A folding pocket tool has two of these plates, one on each side of its folding tools. They are its frame and its handle.

Datum: the midpoint between the pivots, on the face that bears the stack of tools; x along the plate, y up, z outwards.
- Pivots at x = ±33.5. Each axle is 5.8 mm round with two flats 5.0 mm apart, parallel to x, and must not turn in the plate.
- Washers of 12 mm bear at z = 0.
- An ISO 7380 M4 button head, 7.6 mm across and 2.2 mm high, bears at z = 6.8 on each pivot.
- A loose cross pin ends in the plate at x = 0, y = -0.7, z = 2.85. Its end is 2.45 mm thick.
- Fingers must reach tool tips at x = ±17 to ±26, which lie 7 to 10 mm from the pivot line.
- Load: 5 N m at a pivot, bending the plate outwards, from a thumb that mustn't slip.
- Room: 11.8 mm outwards from z = 0.
- Rain and sweat.
- 200,000 a year.

The bending moment decides the section beside the pivot hole, where the metal is least. A forging in 6061-T6 puts depth there and leaves it out elsewhere. With a 0.6 mm pad inside each end, the section modulus is an estimated 40 mm³, so 5 N m gives 125 MPa against a yield of about 275 MPa.

The necks are 11.4 mm high, so tips at 7 mm or more from the pivot line stand clear for a finger. The middle swells to 16.2 mm for the grip. Four milled grooves, 1.7 mm deep below the ribs, stop the thumb from slipping.

The pivot holes are broached with flats 5.1 mm apart, which hold the axle. Counterbores of 8.2 mm take the heads, which stay 0.2 mm below the ribs. A blind hole, 2.55 mm wide, traps the cross pin without a fastener. The sides lean in from one flat parting line, so the forging leaves its die. Anodising protects it from sweat.

The part in FreeCAD (millimetres):

```python
"""Side plate. Here z = 0 is the parting line, 3.2 mm outwards from the brief's datum on the pads' faces."""

import math

import FreeCAD as App
import Part
from FreeCAD import Vector

SPAN = 67  # between the pivots
BACK, BACK_EDGE = 2.6, 1.2  # a plate's flat inner face lies this far under its parting line, and this far inside it
STATIONS = [(0, 8.1, 6.8), (5.5, 7.8, 6.5), (11, 6.8, 5.1), (16.5, 5.9, 3.9),
            (22, 5.7, 3.8), (28, 5.9, 4.6), (SPAN / 2, 6.2, 5.4)]  # x, half height, crown
PAD_D, PAD_H = 9.6, 0.6  # a pad inside each end bears the stack, and keeps 5 N m to 125 MPa beside the hole
SEAT_D, SEAT_Z, SEAT_RIM_Z = 8.2, 3.6, 3.9  # counterbore for an ISO 7380 M4 head, and where its chamfer starts
PIN_DROP = 0.7
PIN_HOLE = 2.55
PIN_DEPTH = 2.5
GROOVE_W, GROOVE_R, GROOVE_PITCH = 4, 1.5, 6
GROOVE_Z, RIB_Z, GRIP_L = 4.3, 6, 26
HEAD_H = 2.2
SLEEVE_D = 5.8
FLATS, KEYED_PLAY = 5, 0.1  # two flats key it to the plates, and the washers to it


def plate_section(x, half, crown, whole=True):
    """A flat back with round edges under a full crown; both lean in from the parting line."""
    lower = [(half - BACK_EDGE, -BACK), (half - BACK_EDGE / 4, -BACK), (half - 0.05 * BACK, -0.8 * BACK), (half, 0)]
    upper = [(half, 0), (half - 0.07 * crown, 0.7 * crown), (0.6 * half, crown), (0, crown)]

    def line(start, end):
        return Part.LineSegment(Vector(x, *start), Vector(x, *end)).toShape()

    def bezier(points):
        curve = Part.BezierCurve()
        curve.setPoles([Vector(x, y, z) for y, z in points])
        return curve.toShape()

    if whole:
        # The crown is a single edge, smooth across the middle
        poles = upper[:3] + [(-y, z) for y, z in reversed(upper[:3])]
        top = Part.BSplineCurve()
        top.buildFromPolesMultsKnots([Vector(x, y, z) for y, z in poles], [4, 2, 4], [0, 1, 2], False, 3)
        far = [(-y, z) for y, z in reversed(lower)]
        edges = [line(far[-1], lower[0]), bezier(lower), top.toShape(), bezier(far)]
    else:
        edges = [line((0, -BACK), lower[0]), bezier(lower), bezier(upper), line(upper[-1], (0, -BACK))]
    return Part.Wire(edges)


def make_plate_forging():
    stations = [(-x, half, crown) for x, half, crown in STATIONS[:0:-1]] + STATIONS
    loft = Part.makeLoft([plate_section(*station) for station in stations], True, False, False, 8)

    # The loft's back is a spline surface; a true plane takes its place
    back = min(loft.Faces, key=lambda face: face.CenterOfMass.z)
    flat = Part.Face(back.OuterWire)
    shell = Part.Shell([face for face in loft.Faces if not face.isSame(back)] + [flat])
    shell.sewShape()
    body = Part.makeSolid(shell)

    end = Part.Face(plate_section(-SPAN / 2, *STATIONS[-1][1:], whole=False)).revolve(
        Vector(-SPAN / 2, 0, 0), Vector(0, 0, 1), 180
    )
    pads = [
        Part.makeCone(
            PAD_D / 2, PAD_D / 2 - PAD_H * math.tan(math.radians(10)), PAD_H,
            Vector(s * SPAN / 2, 0, -BACK), Vector(0, 0, -1),
        )
        for s in (1, -1)
    ]
    other_end = end.rotated(Vector(0, 0, 0), Vector(0, 0, 1), 180)
    return body.fuse(end).fuse(other_end).multiFuse(pads).removeSplitter()


# The rear plate's outer face is like the front one's
plate = make_plate_forging().cut(
    Part.makeBox(SPAN, SPAN, RIB_Z, Vector(-SPAN / 2, -SPAN / 2, RIB_Z))
)

outer = (GRIP_L - 3 * GROOVE_PITCH + GROOVE_W) / 2  # the outer two are wider, and run out where the crown falls
for width, pitch in ((GROOVE_W, GROOVE_PITCH), (outer, GRIP_L - outer)):
    for s in (1, -1):
        groove = Part.makeBox(
            width, GRIP_L, 2 * GROOVE_W, Vector(s * pitch / 2 - width / 2, -GRIP_L / 2, GROOVE_Z)
        )
        long_edges = [e for e in groove.Edges if abs(e.tangentAt(e.FirstParameter).y) > 0.9]
        plate = plate.cut(groove.makeFillet(GROOVE_R, long_edges))

for s in (1, -1):
    keyed_hole = Part.makeCylinder(
        (SLEEVE_D + KEYED_PLAY) / 2, 2 * RIB_Z, Vector(s * SPAN / 2, 0, -RIB_Z)
    ).common(
        Part.makeBox(2 * SPAN, FLATS + KEYED_PLAY, 4 * RIB_Z, Vector(-SPAN, -(FLATS + KEYED_PLAY) / 2, -2 * RIB_Z))
    )
    plate = plate.cut(keyed_hole)

pin_hole = Part.makeCylinder(PIN_HOLE / 2, PIN_DEPTH, Vector(0, -PIN_DROP, -BACK))
plate = plate.cut(pin_hole)

seat = Part.Face(Part.makePolygon([
    Vector(0, 0, SEAT_Z),
    Vector(SEAT_D / 2, 0, SEAT_Z),
    Vector(SEAT_D / 2, 0, SEAT_RIM_Z),
    Vector(SEAT_D / 2 + HEAD_H, 0, SEAT_RIM_Z + HEAD_H),
    Vector(0, 0, SEAT_RIM_Z + HEAD_H),
    Vector(0, 0, SEAT_Z),
])).revolve(Vector(0, 0, 0), Vector(0, 0, 1), 360)
for s in (1, -1):
    plate = plate.cut(seat.translated(Vector(s * SPAN / 2, 0, 0)))

result = plate.removeSplitter()
Part.show(result)
```
